This body carries a machine slide on two opposite right-hand rows of 7.5 mm balls: 50 mm circle, 30 mm lead, 45 degree contact. Measure from its middle.

- Slide: 82 H7 bore, seating face at -56.75 mm, DIN 69051-5 form B flange (118 mm diameter, 92 mm flats, eight M10 on 100 mm). An M8x1 grease line enters the rim at 90 degrees. The flats face 30 and 210 degrees, and the M10 screws stand 15 and 45 degrees either side of 120 and 300, all seen from the end without the flange.
- Deflectors: two at each end, on faces at ±55.25 mm, reaching 39.45 mm out. They send the balls lengthwise at 34.3 mm radius, 0 and 180 degrees. Each has two M3 screws 34 mm out, at -33 and 22 degrees from there, seen from its end.
- End covers: at ±72.75 mm, four M3 screws each, 36.5 mm out at 55, 125, 235 and 305 degrees.

Thrust peaks at 20 kN, 60 kN in a crash. Expect grease and coolant mist. We make 100 a year and can't grind hardened tracks.

The tracks must be hard, yet nothing can regrind them, so the steel has to keep its shape in heat treatment. That points to 31CrMoV9, nitrided after all cutting and tapping. The seat and flange are ground afterwards, and the tracks are polished.

The body is turned from bar, 145.5 mm long with a 51 mm bore. Its tracks run right through, so the chasing tool enters and leaves freely.

An 8.1 mm bore lengthwise through the wall returns each row, with 0.6 mm of play on the ball. It leaves 1.4 mm of steel to the track and 2.6 mm to the outside. Pockets 17.5 mm deep take the deflectors, and have 4.5 mm corners for the milling cutter.

The seat is 82 g6, so it slides into the slide's bore. The flange is 16 mm thick. From its port a 3 mm drilling, slanted by 12 degrees, leads grease to the balls.

CAD program (build123d, mm):

```python
"""Nut body."""

from math import atan, atan2, cos, degrees, hypot, pi, radians, sin, sqrt, tan
from build123d import *

PITCH_R, LEAD, STARTS = 25, 30, (0, 180)
BALL_D = 7.5
OVERSIZE = 0.004
ARCH_R, CONTACT = 4, 45  # gothic arch: radius of each flank, contact angle
NUT_LIP = 30  # beyond the balls' contact the nut's flanks run out straight, at this angle
ARCH_OFFSET = (ARCH_R - (BALL_D - OVERSIZE) / 2) * sin(radians(CONTACT))
ARCH_DEPTH = sqrt(ARCH_R**2 - ARCH_OFFSET**2) - ARCH_OFFSET
LEAD_ANGLE = atan(LEAD / (2 * pi * PITCH_R))
EDGE = 0.5
NUT_L, NUT_D, NUT_BORE = 165.5, 82, 51
SEAT_D, SEAT_LEAD_IN = NUT_D - 0.012, 0.3  # 82 g6 at its upper limit, for a housing bored 82 H7
NUT_TURN = -30
RING_L = 10
BODY_END = NUT_L / 2 - RING_L
FLANGE_D, FLANGE_T, FLATS = 118, 16, 92  # shaped after DIN 69051-5 form B
BOLT_CIRCLE, BOLT_HOLE = 100, 11  # eight holes for M10
BOLT_ANGLES = [side + a - NUT_TURN for side in (90, 270) for a in (-45, -15, 15, 45)]
PORT_D, PORT_PITCH, PORT_THREAD, PORT_DRILLED = 8, 1, 11, 14
SEAT_Z, SEAT_R, PORT_Z = FLANGE_T - BODY_END, 0.8, FLANGE_T / 2 - BODY_END
OILWAY_D, OILWAY_SLANT, OILWAY_Z = 3, 12, PORT_Z - 1  # drilled aslant through the port, to open beside the first loaded turn
TURNS, REACH, BEND_R = 4, 23.5, 6
CHANNEL_D = 8
RETURN_D = 8.1
ENTRY_ANGLE, ENTRY_DROP = 40, 0.5  # the channel runs on into the track and fades out, so the balls take their load gradually
RETURN_R = hypot(PITCH_R, REACH)
RETURN_ANGLE = degrees(atan2(REACH, PITCH_R))
PICK_ANGLE = TURNS * 180 - RETURN_ANGLE  # where a ball leaves the helix
PICK_Z = PICK_ANGLE / 360 * LEAD
TANGENT = (REACH - BEND_R * (1 + sin(LEAD_ANGLE))) / cos(LEAD_ANGLE)
BEND_Z = TANGENT * sin(LEAD_ANGLE) - BEND_R * cos(LEAD_ANGLE)
POCKET_R, POCKET_BACK, POCKET_ANGLE, POCKET_DEPTH = 39.5, 4.5, 78, 17.5
POCKET_CORNER, FLOOR_R = 4.5, 0.5
FLOOR = BODY_END - POCKET_DEPTH - PICK_Z
DEFLECTOR_SCREW_R, DEFLECTOR_SCREW_ANGLES = 34, (10, 65)
RING_SCREW_R, RING_SCREW_ANGLES = 36.5, (55, 125, 235, 305)
M3 = 3
M3_PITCH = 0.5
M3_THREAD = 7
M3_DRILLED = 9
ENDS = (Location(), Rot(180, 0, 0))  # the nut is alike inside at both ends
POCKETS = [end * Rot(0, 0, start - RETURN_ANGLE) * Pos(0, 0, PICK_Z) for end in ENDS for start in STARTS]
RING_SCREWS = [Rot(0, 0, a) * Pos(RING_SCREW_R, 0) for a in RING_SCREW_ANGLES]
DEFLECTOR_SCREWS = [Rot(0, 0, a) * Pos(DEFLECTOR_SCREW_R, 0) for a in DEFLECTOR_SCREW_ANGLES]
HELIX_WAY = Vector(0, cos(LEAD_ANGLE), sin(LEAD_ANGLE))
ACROSS = Plane((PITCH_R, 0, 0), x_dir=(1, 0, 0), z_dir=HELIX_WAY)  # square to the helix; x points outward


def along_helix(angle, z=0):
    return Pos(0, 0, z + angle / 360 * LEAD) * Rot(0, 0, angle)


def arch(side, lip=0):
    """The groove's section: side is 1 in the nut, -1 in the shaft."""
    x, y = ARCH_R * sin(radians(lip)) - ARCH_OFFSET, ARCH_R * cos(radians(lip)) - ARCH_OFFSET
    mouth = [(0, y + x * tan(radians(lip)))] if lip else []
    with BuildSketch() as section:
        with BuildLine():
            RadiusArc((side * x, y), (side * ARCH_DEPTH, 0), side * ARCH_R)
            mirror(about=Plane.XZ)
            Polyline((side * x, y), *mouth, *((u, -v) for u, v in mouth), (side * x, -y))
        make_face()
    return ACROSS * section.face()


def swept(section, angle=360):
    """A section carried along the ball thread's helix."""
    with BuildPart() as turn:
        sweep(section, Edge.make_helix(LEAD, angle / 360 * LEAD, PITCH_R), is_frenet=True)
    return turn.part


def return_path():
    """The ball's way from the pick-up point to the return bore."""
    with BuildLine() as path:
        tangent = Line((PITCH_R, 0, 0), Vector(PITCH_R, 0, 0) + HELIX_WAY * TANGENT)
        TangentArc(tangent @ 1, (PITCH_R, REACH, BEND_Z), tangent=HELIX_WAY)
    return path.wire()


def entry_path():
    """The channel's way from the pick-up point back into the loaded track."""
    end = along_helix(-ENTRY_ANGLE) * Pos(PITCH_R - ENTRY_DROP, 0)
    with BuildLine() as path:
        TangentArc((PITCH_R, 0, 0), end.position, tangent=-HELIX_WAY)
    return path.wire()


def pocket_outline(play=0):
    with BuildSketch() as outline:
        Circle(POCKET_R - play)
        split(bisect_by=Plane.XZ.offset(POCKET_BACK - play), keep=Keep.BOTTOM)
        split(bisect_by=Plane.XZ.rotated((0, 0, POCKET_ANGLE)).offset(play), keep=Keep.TOP)
        fillet(outline.vertices().sort_by_distance((0, 0, 0))[1:], POCKET_CORNER - play)
    return outline.sketch


def tapped(d, pitch, thread, drilled):
    """What drill and tap take out, from z = 0 downward."""
    core = (d - pitch) / 2
    with BuildPart() as hole:
        with BuildSketch(Plane.XZ):
            Polygon((0, 0), (0, -drilled - core * tan(radians(20))), (core, -drilled), (core, -thread), (d / 2, -thread), (d / 2, 0), align=None)
        revolve(axis=Axis.Z)
    return hole.part


turn, m3 = swept(arch(1, NUT_LIP)), tapped(M3, M3_PITCH, M3_THREAD, M3_DRILLED)
with BuildPart() as pocket:
    with BuildSketch(Plane.XY.offset(FLOOR)):
        add(pocket_outline())
    extrude(amount=POCKET_DEPTH)
    fillet(pocket.edges().group_by(Axis.Z)[0], FLOOR_R)
    for path in (entry_path(), return_path()):  # the floor closes the inner side of the ball channel
        with BuildSketch(ACROSS):
            Circle(CHANNEL_D / 2)
        sweep(path=path)
    add([Pos(0, 0, FLOOR) * place * m3 for place in DEFLECTOR_SCREWS])
with BuildPart() as nut:
    with BuildSketch(Plane.XY.offset(-BODY_END)):
        Circle(FLANGE_D / 2)
    extrude(amount=FLANGE_T)
    chamfer(nut.edges().filter_by(GeomType.CIRCLE), EDGE)
    Box(FLATS, 2 * FLANGE_D, NUT_L, rotation=(0, 0, -NUT_TURN), mode=Mode.INTERSECT)
    Cylinder(SEAT_D / 2, 2 * BODY_END)
    fillet(nut.edges(Select.NEW).filter_by(lambda e: abs(e.center().Z - SEAT_Z) < EDGE), SEAT_R)
    chamfer(nut.edges().sort_by(Axis.Z)[-1], SEAT_LEAD_IN)
    with Locations([Rot(0, 0, a) * Pos(BOLT_CIRCLE / 2, 0) for a in BOLT_ANGLES]):
        Hole(BOLT_HOLE / 2)
    Hole(NUT_BORE / 2)
    add([along_helix(360 * k + 90) * Rot(0, 0, a) * turn for a in STARTS for k in range(-3, 3)], mode=Mode.SUBTRACT)
    with PolarLocations(RETURN_R, len(STARTS)):
        Hole(RETURN_D / 2)
    add([place * pocket.part for place in POCKETS], mode=Mode.SUBTRACT)
    add([end * Pos(0, 0, BODY_END) * place * m3 for end in ENDS for place in RING_SCREWS], mode=Mode.SUBTRACT)
    with Locations(Location((0, FLANGE_D / 2, PORT_Z), (-90, 0, 0))):
        add(tapped(PORT_D, PORT_PITCH, PORT_THREAD, PORT_DRILLED), mode=Mode.SUBTRACT)
    with Locations(Location((0, FLANGE_D / 2, OILWAY_Z), (-90 - OILWAY_SLANT, 0, 0))):
        Hole(OILWAY_D / 2, FLANGE_D / 2)

result = nut.part
```
